This plate hangs a motorcycle's folding side stand on the frame and stops its leg at both ends of the swing. Datum: pivot axis z, inboard positive, from the middle of the leg's slot; x down, y forward (mm).

- Leg's fork: slot 9.7 wide, floor 18 from the pivot; flat flanks 12.5 either side of its centreline, solid from 18 to 25 out. It stops 21° forward of x and 90° rearward.
- Pivot bolt shoulder: 11.9 diameter.
- Two M12 bolts, axes tilted 50° from z toward −x; seat centres (−45.7, 68, −14.3) and (−84.8, −50, −15.0).
- Spring pin: 7.9 spigot at (−27.4, 5.8). M5 switch screw at (−31, −34).
- A 6.35 stiffener is added on the inboard face.
- Load: 176 N·m prying across the plate, 69 N·m onto the forward stop; half as much again once.
- Wet, salted roads; 20,000 a year.

One plate can carry the tongue, both stops and both frame seats, so I cut it from 9.53 mm S500MC by laser and bend it. The two seats lie on parallel planes but need bends at different places. A 10 mm relief between them lets each ear bend on its own line, at 20 mm inside radius.

Rolled plate varies in thickness, so a 42 mm spot face brings the tongue to 9.4 mm, 0.3 mm less than the slot. The bore is 12 mm for the 11.9 mm shoulder. The tongue's rounded end reaches 16.7 mm and clears the slot floor by 1.3 mm.

Each stop is a straight edge that meets the fork's solid flank. At the forward one, 69 N·m at about 21.5 mm is 3.2 kN on 7 × 9.5 mm, or 48 MPa. The inside corner at the rear stop, of 5 mm radius, is the place to watch under the prying load. The frame holes are 13.5 mm, drilled after bending. Black electrocoat covers all but the running faces and the thread.

The model, in CadQuery:

```python
"""Main plate."""

import math
import cadquery as cq

DOWN = 21
DEAD_CENTRE = -12
BEND = 50  # between the pivot and the frame bolts


def lowered(x, y):
    """A place on the lowered leg, in the bracket's axes."""
    a = math.radians(DOWN)
    return x * math.cos(a) - y * math.sin(a), x * math.sin(a) + y * math.cos(a)


CLEVIS_W = 25
SLOT_W = 9.7
BORE_D = 12
K_FACTOR = 0.43
MAIN_T, MAIN_R, REAR_BEND_X, FRONT_BEND_X = 9.53, 20, -54.5, -16
TONGUE_T, SPOT_D = SLOT_W - 0.3, 42  # rolled plate varies, so the tongue is spot faced to size from the back
BACK = TONGUE_T / 2 - MAIN_T
EAR_R = CLEVIS_W / 2
NOSE_L = 29
RELIEF_Y, RELIEF_W = 20, 10  # relief between the two bends
FRONT_STOP = [(*lowered(NOSE_L, EAR_R), 4), (*lowered(11.5, EAR_R), 4)]
TONGUE = [(18.5, 3, 12), (13, -EAR_R, 12)]
REAR_STOP = [(-EAR_R, -EAR_R, 5), (-EAR_R, -26, 10)]
REAR_ARM = [(-17, -45, 8), (-68, -60, 20), (-103, -67.5, 14), (-103, -37, 12), (-62, -15, 10), (-40, RELIEF_Y - RELIEF_W / 2, 10)]
RELIEF = [(FRONT_BEND_X + 3, RELIEF_Y + side * RELIEF_W / 2, 4.9) for side in (-1, 1)]
FRONT_ARM = [(-38, RELIEF_Y + RELIEF_W / 2, 15), (-61, 54, 15), (-61, 82, 12), (-39, 82, 7), (-29, 57, 15), (-10, 36, 20), (2, 33, 15), (*lowered(NOSE_L, 22), 4)]
MAIN_BLANK = FRONT_STOP + TONGUE + REAR_STOP + REAR_ARM + RELIEF + FRONT_ARM
MAIN_ARMS = [(REAR_BEND_X, -100, RELIEF_Y), (FRONT_BEND_X, RELIEF_Y, 100)]
MOUNT_D, REAR_HOLE, FRONT_HOLE = 13.5, (-87.5, -50), (-48, 68)  # ISO 273 medium clearance for two M12 bolts
SWITCH_D, SWITCH_AT = 5, (-31, -34)  # tapped M5 for an interlock switch
PIN_REACH = 28
PIN_X = -PIN_REACH * math.cos(math.radians(DEAD_CENTRE))
PIN_Y = -PIN_REACH * math.sin(math.radians(DEAD_CENTRE))
SPIGOT_D = 8


def blank(corners, t):
    """A flat blank on z = 0 with rounded corners."""
    points = [corner[:2] for corner in corners]
    outline = cq.Sketch().polygon(points + points[:1])
    for x, y, r in corners:
        outline = outline.vertices(cq.selectors.NearestToPointSelector((x, y, 0))).fillet(r).reset()
    return cq.Workplane("XY").placeSketch(outline).extrude(t)


def allowance(r, t):
    return math.radians(BEND) * (r + K_FACTOR * t)


def flange(x, r, t):
    """Takes a blank's flange to where a bend that starts at x leaves it."""
    return cq.Location((x, 0, -r), (0, -BEND, 0)) * cq.Location((allowance(r, t) - x, 0, r))


def beyond(x, y0, y1, t):
    """The region of a blank that a bend at x, from y0 to y1, takes down."""
    return cq.Workplane("XY").center(x - 50, (y0 + y1) / 2).rect(100, y1 - y0).extrude(t)


def bent_plate(flat, t, r, arms):
    """A blank on z = 0 whose arms (x, y0, y1) are bent down."""
    plate = flat
    for arm in arms:
        plate = plate.cut(beyond(*arm, t))
    for x, y0, y1 in arms:
        sections = []
        for share in (k / 20 for k in range(21)):
            line = x - share * allowance(r, t)
            across = cq.Edge.makeLine(cq.Vector(line, y0, t / 2), cq.Vector(line, y1, t / 2))
            width = across.intersect(flat.val()).BoundingBox()
            section = cq.Workplane("YZ").center(width.center.y, r + t / 2).rect(width.ylen, t).val()
            sections.append(section.moved(cq.Location((x, 0, -r), (0, -BEND * share, 0))))
        plate = plate.union(cq.Workplane(obj=cq.Solid.makeLoft(sections)))
        end = flat.intersect(beyond(x - allowance(r, t), y0, y1, t)).val()
        plate = plate.union(cq.Workplane(obj=end.moved(flange(x, r, t))))
    return plate


def make_main_plate():
    flat = (
        blank(MAIN_BLANK, MAIN_T)
        .pushPoints([REAR_HOLE, FRONT_HOLE]).circle(MOUNT_D / 2).cutThruAll()
        .pushPoints([(0, 0)]).circle(BORE_D / 2).cutThruAll()
        .pushPoints([(0, 0)]).circle(SPOT_D / 2).cutBlind(MAIN_T - TONGUE_T)
        .pushPoints([(PIN_X, PIN_Y)]).circle(SPIGOT_D / 2).cutThruAll()
        .pushPoints([SWITCH_AT]).circle(SWITCH_D / 2).cutThruAll()
    )
    return bent_plate(flat, MAIN_T, MAIN_R, MAIN_ARMS).translate((0, 0, BACK))


result = make_main_plate()
```
